- Holds a wheel axle to the outside of a bent frame tube on a motorcycle stand.
- Tube: 32 mm outside, bent to a centre-line radius of 64 mm. The axle crosses square to the plane of the bend, 24 mm outside the centre line.
- Axle: 10 mm, greased, free to turn.
- Wheels: one on each side, 75 mm in diameter. Their inner hub faces are 38.6 mm apart, centred on the tube, and bound the bracket's width.
- The frame tilts about the axle by more than 90 degrees in use, and nothing here may touch the floor.
- Load: 1,970 N up in a proof lift, at worst all on one wheel, 33 mm from the tube's middle.
- Damp and road dirt. 40,000 a year.

Two loose lugs would need lining up for every weld. A U folded from one strip keeps its two holes in line, and at this volume a progressive die pays. Mild steel S235, 3 mm thick, folds and welds well.

The inside is 32 mm wide, so the cheeks lie against the tube's flanks and are welded there. The outside is 38 mm, which leaves 0.3 mm to each hub. With the load on one wheel, the near cheek carries 1,970 x 50.8 / 35 = 2.9 kN, or 95 MPa on the hole's edge.

The holes are 10.5 mm, for paint and small errors of the fold, and 18 mm from the back. The cheeks reach 26 mm the other way, just past the tube's centre line. They widen from 24 mm at the back to 42 mm at the tips, for a longer weld. Every corner stays within 34 mm of the axle, inside the wheel's 37.5 mm radius, so the bracket clears the floor at any tilt.

The model, in CadQuery:

```python
"""Axle bracket. Its back lies on z = 0, and the axle runs along Y."""

import cadquery as cq

TUBE_D = 32
BRACKET_T, BRACKET_GAP, BRACKET_HOLE = 3, TUBE_D, 10.5  # a U whose cheeks are welded along both flanks of the bend
BRACKET_H, BRACKET_AXLE = 44, 18  # from its back to the cheeks' tips, and to the axle
BRACKET_BACK_W, BRACKET_TIP_W, BRACKET_TIP_R = 24, 42, 4

inside = (
    cq.Workplane("YZ", origin=(0, 0, BRACKET_H))
    .rect(BRACKET_GAP, 2 * (BRACKET_H - BRACKET_T))
    .extrude(BRACKET_TIP_W, both=True)
    .edges("|X")
    .fillet(BRACKET_T)
)
bracket = (
    cq.Workplane("YZ", origin=(0, 0, BRACKET_H))
    .rect(BRACKET_GAP + 2 * BRACKET_T, 2 * BRACKET_H)
    .extrude(BRACKET_TIP_W, both=True)
    .edges("|X")
    .fillet(2 * BRACKET_T)
    .cut(inside)
)

half = [(BRACKET_BACK_W / 2, 0), (BRACKET_BACK_W / 2, 3 * BRACKET_T), (BRACKET_TIP_W / 2, BRACKET_H)]
cheek = (
    cq.Workplane("XZ")
    .polyline(half + [(-x, z) for x, z in reversed(half)])
    .close()
    .moveTo(0, BRACKET_AXLE)
    .circle(BRACKET_HOLE / 2)
    .extrude(BRACKET_GAP, both=True)
    .edges("|Y")
    .edges(">Z")
    .fillet(BRACKET_TIP_R)
)

result = bracket.intersect(cheek)
```
